The case of a cam indexer holds a fixed post, a turret round it and a horizontal input shaft in oil standing 97 mm above the bed; 400 are needed a year. Measured from the table axis and the bed, M10 bed screws lie at x ±80, y -190 and 85; the shaft axis at y -110, height 70, with reducer faces at x ±105 (four M8, 114 x 74) and 78 mm bearing carriers centred 1 mm below it; the post's 75 mm foot at height 22, on eight M8 on a 60 mm circle from 22.5 degrees; a 200 x 12 seal and four M10 on a 216 mm circle from 45 degrees at height 145. The turret sweeps 80 mm radius, a cam 110 across and 100 long enters from below, 350 mm is free across the shaft, and the post brings 910 N m to its foot, from a side load of 6870 N at height 155.

The shape is a closed box with bores on two crossing axes, so it is sand cast in iron round one core, stress relieved, then milled and bored. The mould parts on the middle plane, with 1 degree of draft and 3 mm of stock on the machined faces.

The outer walls are about 10 mm, and the cheeks round the bearing carriers 30 mm. The floor is 35 mm, because the post's 910 N m enters there: an 11 mm deep socket locates the foot, and 13.5 mm of iron stays under it for the screws. Their heads sit in a recess above the bed.

A 132 x 112 mm opening in the base passes the cam. The carrier recesses are sunk so that a reducer bolts flat against the face. Lugs inside the top flange give the M10 threads depth without opening them to the oil. The feet are 16 mm thick with flat washer seats, since drafted tops would tilt the screws. A passage from the well under the cam drains at the rear. The casting is 312 mm across the shaft.

The part in CadQuery (millimetres):

```python
"""Housing."""

import math
import cadquery as cq

CENTRES, SHAFT_Z = 110, 70
LEAD_IN = 0.8  # chamfer on bores that a seal enters
THREADS = {4: (0.7, 3.3), 5: (0.8, 4.2), 6: (1, 5), 8: (1.25, 6.8), 10: (1.5, 8.5)}  # pitch, tap drill
FLANGE, FLANGE_R, FLANGE_Z, TOP_Z = 214, 67, 115, 145
DRUM_D, WAIST_X = 210, 104
FACE_X, CASE_L, CASE_Z0, CASE_Z1, CASE_TOP_R, CASE_LOW_R = 105, 140, 5, 140, 45, 30
FOOT_W, FOOT_T, FOOT_CORNER, FEET_Y = 200, 16, 7, ((-205, -156), (30, 100))
WEB_Y, WEB_R = -178.5, 4
BOLT_D, BOLTS = 11, [(x, y) for x in (-80, 80) for y in (-190, 85)]
FRONT_BOLTS, REAR_BOLTS = BOLTS[::2], BOLTS[1::2]
BOLT_SEAT_D, BOLT_SEAT_Z, BOLT_SEAT_H, FLAT_H = 21, 14.5, 5, 3  # flat seats for M10 washers in the drafted feet
FLANGE_PCD, FLANGE_TAP = 216, (10, 16)  # thread and its depth
REDUCER_GRID, REDUCER_TAP = (114, 74), (8, 16)
DRAFT, STOCK = 1, 3  # cast faces lean away from the middle plane
SLOPE = math.tan(math.radians(DRAFT))
CROWN = SLOPE * FACE_X / 2
RAW_Z = (-STOCK - 2 * CROWN, TOP_Z + STOCK + 2 * CROWN)
WALL, ROOM_D, CHEEK_X, FLOOR_Z, CAST_R = 10, 188, 75, 35, 4  # the thick floor takes the post's bending
ROOF_Z = CASE_Z1 - WALL
PAD_D, PAD_Z = 102, 33  # spot face for the lower cone, clear of its cage
HEAD_ROOM_D, SEAL_STOP_D, SEAL_STOP_Z = 80, 192, 127  # recess for the post's screws; bore under the table seal
LUG_D, BACK_Y = 26, 87  # metal behind the flange threads and the oil ports
HATCH, HATCH_R, HATCH_Z = (132, 112), 8, 8.5  # cam opening
DRAIN_X, DRAIN_Y, DRAIN_Z, DRAIN_BORE, DRAIN_L, DRAIN_BOSS = -57, 96, 19, 12, 158, 12  # passage from the well under the cam
PORT_D, PORT_PITCH, PORT_TAP, PORT_DRILL, PORT_SEAT_D = 16, 1.5, 16, 19, 30  # oil ports M16 x 1.5
PORT_X, PORT_Y, OIL_Z, BREATHER_Z = 15, 98, 97, 112  # the oil stands 5 up the rollers of the upper bearing
PLATE_RIM = 15
PLATE_TAP = (5, 13)
PLATE_SCREWS = [(i * x, y) for i in (-1, 1) for x, y in ((24, -63), (69, -58), (73, 0), (69, 58), (24, 63))]
OUTPUT_BEARING = (75, 105, 20, 16)
TABLE_SEAL = (170, 200, 12)
GROOVE_W = 3.3
GROOVE_H = 2
SHAFT_L = 330
RECESS_D = 98.5
CARRIER_PCD = 90
CARRIER_D = 78
CARRIER_L = 28
CARRIER_SEAT = 11
SHIM_T = 1.7
ECCENTRIC = 1
CARRIER_TAP = (4, 10)
POST_BORE = 45
POST_Z0 = 22
ROOT_PCD = 60
JOINT_HOLE = 9
DOWEL_OUT = 6
DOWEL_CLEAR = 6.1
POST_BORES = [(PAD_D, FLOOR_Z, PAD_Z), (OUTPUT_BEARING[0] + 2 * GROOVE_H, PAD_Z, PAD_Z - GROOVE_W), (OUTPUT_BEARING[0], PAD_Z, POST_Z0), (POST_BORE, PAD_Z, 0)]
TABLE_BORES = [(TABLE_SEAL[1], TOP_Z, TOP_Z - TABLE_SEAL[2]), (SEAL_STOP_D, TOP_Z, SEAL_STOP_Z)]


def side(way, x, z=SHAFT_Z):
    """A plane across the shaft, facing out along one of its ends, y up."""
    return cq.Workplane(cq.Plane(origin=(way * x, -CENTRES, z), xDir=(0, way, 0), normal=(way, 0, 0)))


DRAIN, GLASS, BREATHER = PORTS = [
    cq.Workplane(cq.Plane(origin=p, xDir=(1, 0, 0), normal=(0, 1, 0)))
    for p in ((DRAIN_X, DRAIN_Y, DRAIN_Z), (-PORT_X, PORT_Y, OIL_Z), (PORT_X, PORT_Y, BREATHER_Z))
]


def circle(pcd, count, start=0):
    angles = [math.radians(start + i * 360 / count) for i in range(count)]
    return [(pcd / 2 * math.cos(a), pcd / 2 * math.sin(a)) for a in angles]


FLANGE_HOLES = circle(FLANGE_PCD, 4, 45)
REDUCER_HOLES = [(i * REDUCER_GRID[0] / 2, j * REDUCER_GRID[1] / 2) for i in (-1, 1) for j in (-1, 1)]
ROOT_HOLES, CARRIER_HOLES = circle(ROOT_PCD, 8, 22.5), circle(CARRIER_PCD, 4)


def drilled(d, depth):
    """Depth of the tap drill: three pitches past the thread."""
    return math.ceil(depth + 3 * THREADS[d][0])


def tapped(part, plane, points, d, depth):
    return part.copyWorkplane(plane).pushPoints(points).cboreHole(THREADS[d][1], d, depth, drilled(d, depth))


def case_outline(grown=0, x=0):
    """The cam chamber seen along the shaft, which is also the reducer face."""
    outline = (
        cq.Sketch()
        .rect(CASE_L + 2 * grown, CASE_Z1 - CASE_Z0 + 2 * grown)
        .vertices(">Y")
        .fillet(CASE_TOP_R + grown)
        .reset()
        .vertices("<Y")
        .fillet(CASE_LOW_R + grown)
        .reset()
    )
    return cq.Workplane("YZ", origin=(x, -CENTRES, (CASE_Z0 + CASE_Z1) / 2)).placeSketch(outline)


def oil_room():
    """The cored inside of the housing"""
    r = ROOM_D / 2
    front = WALL - CENTRES - CASE_L / 2
    back_x = math.sqrt(r**2 - BACK_Y**2)
    # the cheeks blend into the round wall with radius WALL
    neck_y = -math.sqrt((r + WALL) ** 2 - (CHEEK_X + WALL) ** 2)
    blend_x, blend_y = (CHEEK_X + WALL) * r / (r + WALL), neck_y * r / (r + WALL)
    room = (
        cq.Workplane(origin=(0, 0, FLOOR_Z))
        .moveTo(-back_x, BACK_Y)
        .lineTo(back_x, BACK_Y)
        .threePointArc((r, 0), (blend_x, blend_y))
        .tangentArcPoint((CHEEK_X, neck_y), relative=False)
        .lineTo(CHEEK_X, front)
        .lineTo(-CHEEK_X, front)
        .lineTo(-CHEEK_X, neck_y)
        .tangentArcPoint((-blend_x, blend_y), relative=False)
        .threePointArc((-r, 0), (-back_x, BACK_Y))
        .close()
        .extrude(ROOF_Z - FLOOR_Z)
    )
    room = room.edges(">Z and <Y").fillet(CASE_TOP_R - WALL)
    room = (
        room.faces("|Z")
        .edges()
        .filter(lambda e: e.geomType() == "CIRCLE" or e.Center().z < SHAFT_Z)
        .fillet(CAST_R)
    )
    lugs = cq.Workplane(origin=(0, 0, FLANGE_Z)).pushPoints(FLANGE_HOLES).circle(LUG_D / 2).extrude(ROOF_Z)
    return room.cut(lugs)


def drafted(outline, reach):
    """An outline on the mould's parting plane, drawn out to both sides."""
    return outline.extrude(reach, taper=DRAFT).mirror("YZ", union=True)


def block(y0, y1, z0, z1):
    """A rectangle for that plane."""
    return cq.Workplane("YZ").polyline([(y0, z0), (y1, z0), (y1, z1), (y0, z1)]).close()


def casting():
    """The outside of the housing as cast, with stock on base, flange and reducer faces."""
    half, (front, rear) = FLANGE / 2, FEET_Y
    foot_z = FOOT_T + BOLTS[-1][0] * SLOPE
    # top flange; its front half runs down as the side walls
    body = (
        cq.Workplane()
        .polyline([(i * x, i * (half - abs(x) * SLOPE)) for i in (1, -1) for x in (half, 0, -half)])
        .close()
        .extrude(RAW_Z[1])
        .edges("|Z")
        .filter(lambda e: abs(e.Center().x) > 1)
        .fillet(FLANGE_R)
    )
    walls = drafted(block(-FLANGE, 0, CASE_Z0 - CROWN, RAW_Z[1]), half + 1)
    rim = drafted(block(-FLANGE, FLANGE, FLANGE_Z - 2 * CROWN, RAW_Z[1]), half + 1)
    body = body.intersect(walls.union(rim))
    # turret chamber
    drum = cq.Workplane().cylinder(2 * TOP_Z, DRUM_D / 2)
    body = body.union(drum.intersect(drafted(block(-FLANGE, FLANGE, RAW_Z[0], ROOF_Z), half)))
    body = body.union(drafted(case_outline(CROWN), FACE_X + STOCK))  # cam chamber
    body = body.union(drafted(block(-CENTRES, CASE_L / 2 - CENTRES + STOCK, CASE_Z0 - CROWN, CASE_Z1 + CROWN), WAIST_X))
    # the front foot blends into a web
    web_y, web_z = WEB_Y - CROWN, CASE_Z0 + CASE_LOW_R
    front_foot = (
        cq.Workplane("YZ")
        .moveTo(front[0], RAW_Z[0])
        .lineTo(front[1], RAW_Z[0])
        .lineTo(front[1], web_z)
        .lineTo(web_y, web_z)
        .lineTo(web_y, foot_z + WEB_R)
        .tangentArcPoint((web_y - WEB_R, foot_z), relative=False)
        .lineTo(front[0], foot_z)
        .close()
    )
    feet = drafted(front_foot, FOOT_W / 2).union(drafted(block(*rear, RAW_Z[0], foot_z), FOOT_W / 2))
    feet = (
        feet.edges("|Z")
        .filter(lambda e: abs(e.Center().x) > 1 and e.Center().z < FOOT_T / 2)
        .chamfer(FOOT_CORNER)
    )
    body = body.union(feet)
    # boss for the drain plug
    boss = block(*rear, 0, DRAIN_Z + PORT_SEAT_D / 2 + WEB_R).extrude(DRAIN_BOSS - DRAIN_X, taper=DRAFT).mirror("YZ")
    return body.union(boss)


housing = casting().intersect(cq.Workplane().box(SHAFT_L, 2 * SHAFT_L, TOP_Z, centered=(True, True, False)))
for way in (1, -1):
    housing = housing.cut(case_outline(x=way * FACE_X).extrude(way * WALL))
housing = housing.cut(oil_room())
for d, top, floor in [*POST_BORES, *TABLE_BORES, (HEAD_ROOM_D, HATCH_Z, 0)]:
    housing = housing.cut(cq.Workplane(origin=(0, 0, floor)).circle(d / 2).extrude(top - floor))
housing = housing.copyWorkplane(cq.Workplane(origin=(0, 0, PAD_Z))).pushPoints(ROOT_HOLES).hole(JOINT_HOLE, PAD_Z)
housing = (
    housing.copyWorkplane(cq.Workplane(origin=(0, 0, POST_Z0)))
    .pushPoints([(ROOT_PCD / 2, 0)])
    .hole(DOWEL_CLEAR, DOWEL_OUT + 1)
)
table = cq.Workplane(origin=(0, 0, TOP_Z))
housing = (
    housing.copyWorkplane(table)
    .pushPoints([(0, 0)])
    .cskHole(TABLE_SEAL[1], TABLE_SEAL[1] + 2 * LEAD_IN, 90, TABLE_SEAL[2])
)
housing = tapped(housing, table, FLANGE_HOLES, *FLANGE_TAP)
for rim, depth in ((0, FLOOR_Z), (PLATE_RIM + 1, HATCH_Z)):
    housing = housing.cut(
        cq.Workplane(origin=(0, -CENTRES, 0))
        .rect(HATCH[0] + 2 * rim, HATCH[1] + 2 * rim)
        .extrude(depth)
        .edges("|Z")
        .fillet(HATCH_R + rim)
    )
housing = housing.copyWorkplane(cq.Workplane(origin=(0, 0, FOOT_T))).pushPoints(BOLTS).hole(BOLT_D, FOOT_T)
# spot faces in front; under the flange, flats that run out at the corners
seats = cq.Workplane(origin=(0, 0, BOLT_SEAT_Z))
housing = housing.cut(seats.pushPoints(FRONT_BOLTS).circle(BOLT_SEAT_D / 2).extrude(BOLT_SEAT_H))
housing = housing.cut(
    cq.Workplane(origin=(0, 0, BOLT_SEAT_Z))
    .pushPoints([(x + math.copysign(BOLT_SEAT_D / 2, x), y + BOLT_SEAT_D / 2) for x, y in REAR_BOLTS])
    .rect(2 * BOLT_SEAT_D, 2 * BOLT_SEAT_D)
    .extrude(FLAT_H)
)
for way in (1, -1):
    housing = tapped(housing, side(way, FACE_X), REDUCER_HOLES, *REDUCER_TAP)
    seat = (way, FACE_X - CARRIER_SEAT - SHIM_T, SHAFT_Z - ECCENTRIC)
    housing = housing.cut(side(*seat).circle(RECESS_D / 2).extrude(CARRIER_L))
    housing = (
        housing.copyWorkplane(side(*seat))
        .pushPoints([(0, 0)])
        .cskHole(CARRIER_D, CARRIER_D + 2 * LEAD_IN, 90, CARRIER_L)
    )
    housing = tapped(housing, side(*seat), CARRIER_HOLES, *CARRIER_TAP)
plate = cq.Workplane(cq.Plane(origin=(0, -CENTRES, HATCH_Z), xDir=(1, 0, 0), normal=(0, 0, -1)))
housing = tapped(housing, plate, PLATE_SCREWS, *PLATE_TAP)
for port in PORTS:
    housing = (
        housing.copyWorkplane(port)
        .pushPoints([(0, 0)])
        .cboreHole(PORT_D - PORT_PITCH, PORT_D, PORT_TAP, PORT_DRILL)
    )
    housing = housing.cut(cq.Workplane(port.plane).circle(PORT_SEAT_D / 2).extrude(WALL))
housing = housing.copyWorkplane(DRAIN).pushPoints([(0, 0)]).hole(DRAIN_BORE, DRAIN_L)

result = housing
```
